- Body of a 4.7 kW servo motor: holds the stator, carries its heat out, joins the two end shields.
- Datum: the front face and the axis. The rear face is 160 behind.
- Stator: 135 x 90, bonded in with a 0.125 mm film, from 35 to 125. Its windings are 126 in diameter. A groove 6.2 wide at the bottom takes two M6 set screws, at 55 and 105.
- Front flange: 155 square, spigot 129.9 x 4. Rear shield: spigot 135.15 x 4. Both use M6 screws at (±68, ±30), reaching up to 14 mm in.
- M10 screws with 16 mm heads hold the front flange on a 165 circle, on the diagonals, and go in from behind it.
- Two M8 lifting eyes on top; motor mass 19 kg.
- Torque 55 N m. Air up to 40 °C.
- 30 a year.

The M10 screws decide the shape: their heads need free corners behind the flange. A 155 mm square with a flute down each corner gives that, and it is a constant section. So it is extruded in 6063, which also conducts heat well, and sawn to 160. Thirty a year use only 5 m of profile, so one order lasts for years.

The bore is cut in one chucking. It is 130 for the first 35 mm, which fits the front spigot and leaves a step that sets the stator's depth. Behind that it is 135.25, for the stator with its film and for the rear spigot.

The wall is 9.9 at the flats and 4.4 at the flutes' bottoms. M6 threads 16 deep take the shields. The eyes' threads stand diagonally across the top, and two M6 threads from below reach the stator's groove.

The model, in build123d:

```python
"""Motor housing. z = 0 is the front face and z runs to the rear; the motor's top, with the eyes, is at +y."""

import math
from functools import cache
from build123d import *

PITCH = {3: 0.5, 4: 0.7, 5: 0.8, 6: 1, 8: 1.25, 10: 1.5, 12: 1.75, 16: 2, 20: 2.5}
TAP_DRILL = {3: 2.5, 4: 3.3, 5: 4.2, 6: 5, 8: 6.8, 10: 8.5, 12: 10.2, 20: 17.5}
RUN_OUT = 3  # pitches of drilled hole under a blind thread
POINT = 140  # drill point
LEAD_IN = 0.5
BARREL_L = 160
MOTOR_W = 155
FLUTE_AT, FLUTE_R, BARREL_R = 48, 10, 3
STATOR_D = 135
STACK_L = 90
STATOR_Z = 35
STATOR_SEAT_D = STATOR_D + 0.25  # a glue film thick enough to follow the warm housing
STATOR_SCREWS = (STATOR_Z + 20, STATOR_Z + STACK_L - 20)
BARREL_BORE = 130
SHIELD_SCREWS = [(x, y) for x in (-68, 68) for y in (-30, 30)]
SHIELD_THREAD = 16
EYES = [(37, 67), (-37, 118)]
UP, DOWN = (Align.CENTER, Align.CENTER, Align.MIN), (Align.CENTER, Align.CENTER, Align.MAX)


def chamfered(corners):
    """The (diameter, z) points of a round outline, with its chamfers."""
    points = []
    for k, (d, z, *size) in enumerate(corners):
        for other in (corners[k - 1], corners[(k + 1) % len(corners)]) if size else ():
            share = size[0] / math.hypot((other[0] - d) / 2, other[1] - z)
            points.append((d + (other[0] - d) * share, z + (other[1] - z) * share))
        points += [] if size else [(d, z)]
    return points


def half_section(corners):
    with BuildSketch(Plane.XZ) as section:
        Polygon(*[(d / 2, z) for d, z in chamfered(corners)], align=None)
    return section.sketch


def bore(*corners):
    """Cuts a stepped bore, whose outline begins and ends in the faces that it opens."""
    revolve(half_section([(0, corners[0][1]), *corners, (0, corners[-1][1])]), Axis.Z, mode=Mode.SUBTRACT)


def mouth(d, z, way):
    """The corners of a lead-in at z, for a bore that runs on toward way."""
    return [(d + 2 * LEAD_IN, z), (d, z + way * LEAD_IN)][::way]


def facing(normal, points):
    """Places whose z points along the normal."""
    return [Location(Plane(p, z_dir=normal)) for p in points]


def on_top(points, z):
    return facing((0, 0, 1), [(x, y, z) for x, y in points])


def beneath(points, z):
    return facing((0, 0, -1), [(x, y, z) for x, y in points])


def holes(places, d, depth):
    with Locations(*places):
        Cylinder(d / 2, depth, align=DOWN, mode=Mode.SUBTRACT)


def drilled(places, d, depth):
    """Blind holes that end in the drill's point."""
    holes(places, d, depth)
    with Locations(*[p * Location((0, 0, -depth), (180, 0, 0)) for p in places]):
        Cone(d / 2, 0, d / 2 / math.tan(math.radians(POINT / 2)), align=UP, mode=Mode.SUBTRACT)


def tapped(places, size, depth):
    drilled(places, TAP_DRILL[size], depth + RUN_OUT * PITCH[size])
    holes(places, size, depth)


@cache
def barrel_section():
    """Square, with a flute down each corner for the flange's screws."""
    with BuildSketch() as section:
        Rectangle(MOTOR_W, 2 * FLUTE_AT)
        Rectangle(2 * FLUTE_AT, MOTOR_W)
        fillet(section.vertices().sort_by_distance((0, 0, 0))[:4], FLUTE_R)
        fillet(section.vertices().sort_by_distance((0, 0, 0))[-8:], BARREL_R)
    return section.sketch


EYE_DEPTH = MOTOR_W / 2 - FLUTE_AT
STATOR_HOLES = [(0, -MOTOR_W / 2, z) for z in STATOR_SCREWS]

with BuildPart() as housing:
    extrude(barrel_section(), BARREL_L)
    bore(*mouth(BARREL_BORE, 0, 1), (BARREL_BORE, STATOR_Z), (STATOR_SEAT_D, STATOR_Z), *mouth(STATOR_SEAT_D, BARREL_L, -1))
    tapped(beneath(SHIELD_SCREWS, 0) + on_top(SHIELD_SCREWS, BARREL_L), 6, SHIELD_THREAD)
    holes(facing((0, 1, 0), [(x, MOTOR_W / 2, z) for x, z in EYES]), 8, EYE_DEPTH)
    holes(facing((0, -1, 0), STATOR_HOLES), 6, EYE_DEPTH)

result = housing.part
```
